A servo's steering arm is a PA6-GF30 moulding, 12 mm wide and 2.5 mm thick. Its plastic would not last on the fine output spline, so it needs a hard centre that passes the full 1.22 N m at stall.

Datum: the output axis, z = 0 at the arm's underside.
- Output shaft: steel, 23-tooth spline, module 0.25, 30° flanks, 5.9 mm across, from z = -4.4 to its top at -0.2. Drivers remove the arm often.
- Screw: M3 countersunk, head 5.5 mm, to finish flush with the arm's top at z = 2.5.
- The servo's case is below, its top at z = -4.4.

The link also tips the arm, pulling sideways with up to 163 N. Dust and splashes reach it. Make 20,000 a year.

Brass C360 turns and broaches cleanly, resists water and is hard enough here. About 2.0 mm of full spline depth carries 1.22 / 0.0028 = 436 N over 23 flanks 0.3 mm high, about 32 MPa.

The arm is moulded round the hub, so the outside is shaped to lock it. A 9 mm band takes the torque, 1.22 / 0.0045 = 271 N at its rim. On a smooth band only the plastic's shrinkage would keep the arm from turning, so it has a straight knurl of 0.5 mm pitch, 9 mm across the crests: 56 grooves, 0.2 mm deep. The plastic fills them and bears on 56 x 0.2 x 0.9 = 10.1 mm² of flank, at about 27 MPa; PA6-GF30 stands about 100 MPa even when damp. The arm's mould stays as it is. The 8 mm waist below the band fills with plastic and stops the hub from pulling out. Under the arm a 10.6 mm flange supports it against tipping. It ends at z = -3.1, 1.3 mm above the case.

Inside, the shaft's top meets a floor at z = -0.2, so the screw clamps metal on metal and the arm's height is fixed. A 6.1 mm groove under that floor gives the broach room to end its cut. The socket is 0.015 mm free on each flank, with a countersunk mouth, so the arm comes off easily. A 6.3 mm countersink takes the screw head flush.

The model, in build123d:

```python
"""Horn hub; its knurled 9 mm band keeps the arm from turning on it."""

import math
from typing import NamedTuple
from build123d import *

class Gear(NamedTuple):
    module: float
    teeth: int
    shift: float
    angle: float = 20
    blank: float = 0  # outside diameter, where the tips are cut short
    backlash: float = 0.02  # off each tooth

    @property
    def tip_d(self):
        return self.blank or self.module * (self.teeth + 2 + 2 * self.shift)

    @property
    def root_d(self):
        return self.module * (self.teeth - 2.5 + 2 * self.shift)


SPLINE = Gear(0.25, 23, 0, 30, 5.9)
CHAMFER = 0.2
SHAFT_TOP = 41.6
HORN_T = 2.5
HORN_TOP = 44.3
HUB_D, HUB_Z, HUB_RING_D, HUB_SINK_D = 10.6, 38.7, 7, 6.3
HUB_WAIST_D, HUB_WAIST_H, HUB_KNURL_D, HUB_KNURL_H = 8, 0.8, 9, 0.9  # keys the moulding
HUB_KNURL_COUNT, HUB_KNURL_DEPTH = 56, 0.2  # straight 90 degree grooves, 0.5 pitch
HUB_PILOT, HUB_HOLE, HUB_CHIP_D, HUB_CHIP_W, SPLINE_PLAY = 5.3, 3.2, 6.1, 0.5, 0.015


def polar(r, a):
    return r * math.cos(a), r * math.sin(a)


def flank(gear, low, high, grow=0.0, count=6):
    """(radius, half angle of the tooth) along an involute flank."""
    alpha = math.radians(gear.angle)
    base = gear.module * gear.teeth * math.cos(alpha) / 2
    thick = gear.module * (math.pi / 2 + 2 * gear.shift * math.tan(alpha)) - gear.backlash + 2 * grow
    roll = lambda a: math.tan(a) - a
    radii = [low + (high - low) * k / (count - 1) for k in range(count)]
    return [(r, thick / (gear.module * gear.teeth) + roll(alpha) - roll(math.acos(min(base / r, 1)))) for r in radii]


def socket_points(gear, pilot_d, tip_d, grow):
    """Corners of the broach that cuts a seat for these teeth in a drilled pilot."""
    side = flank(gear, pilot_d / 2 - 0.05, tip_d / 2, grow, 3)
    tooth = [(r, -a) for r, a in side] + side[::-1]
    return [polar(r, k * math.tau / gear.teeth + a) for k in range(gear.teeth) for r, a in tooth]


def turned(*profile):
    """A solid of revolution about z through (diameter, z) corners."""
    with BuildPart() as part:
        with BuildSketch(Plane.XZ):
            Polygon(*[(d / 2, z) for d, z in profile], align=None)
        revolve(axis=Axis.Z)
    return part.part


def hub_outside():
    """(diameter, z) up the outside of the hub; z = 0 is the horn's underside."""
    low, band = HUB_Z - (HORN_TOP - HORN_T), HUB_WAIST_H + HUB_KNURL_H
    return [(HUB_D - 2 * CHAMFER, low), (HUB_D, low + CHAMFER), (HUB_D, 0), (HUB_WAIST_D, 0), (HUB_WAIST_D, HUB_WAIST_H), (HUB_KNURL_D, HUB_WAIST_H),
            (HUB_KNURL_D, band), (HUB_RING_D, band), (HUB_RING_D, HORN_T)]


low, floor = hub_outside()[0][1], SHAFT_TOP - (HORN_TOP - HORN_T)
with BuildPart() as hub:
    add(turned(*hub_outside(), (HUB_SINK_D, HORN_T), (HUB_HOLE, HORN_T - (HUB_SINK_D - HUB_HOLE) / 2), (HUB_HOLE, floor), (HUB_CHIP_D, floor),
               (HUB_CHIP_D, floor - HUB_CHIP_W), (HUB_PILOT, floor - HUB_CHIP_W), (HUB_PILOT, low + 0.4), (HUB_PILOT + 0.8, low)))
    with BuildSketch(Plane.XY.offset(low)):
        Polygon(*socket_points(SPLINE, HUB_PILOT, SPLINE.tip_d + 4 * SPLINE_PLAY, SPLINE_PLAY), align=None)
    extrude(amount=floor - low, mode=Mode.SUBTRACT)
    with BuildSketch(Plane.XY.offset(HUB_WAIST_H)):  # grooves of the knurl: squares set cornerwise on the band's rim
        with PolarLocations(HUB_KNURL_D / 2, HUB_KNURL_COUNT):
            Rectangle(math.sqrt(2) * HUB_KNURL_DEPTH, math.sqrt(2) * HUB_KNURL_DEPTH, rotation=45)
    extrude(amount=HUB_KNURL_H, mode=Mode.SUBTRACT)

result = hub.part
```
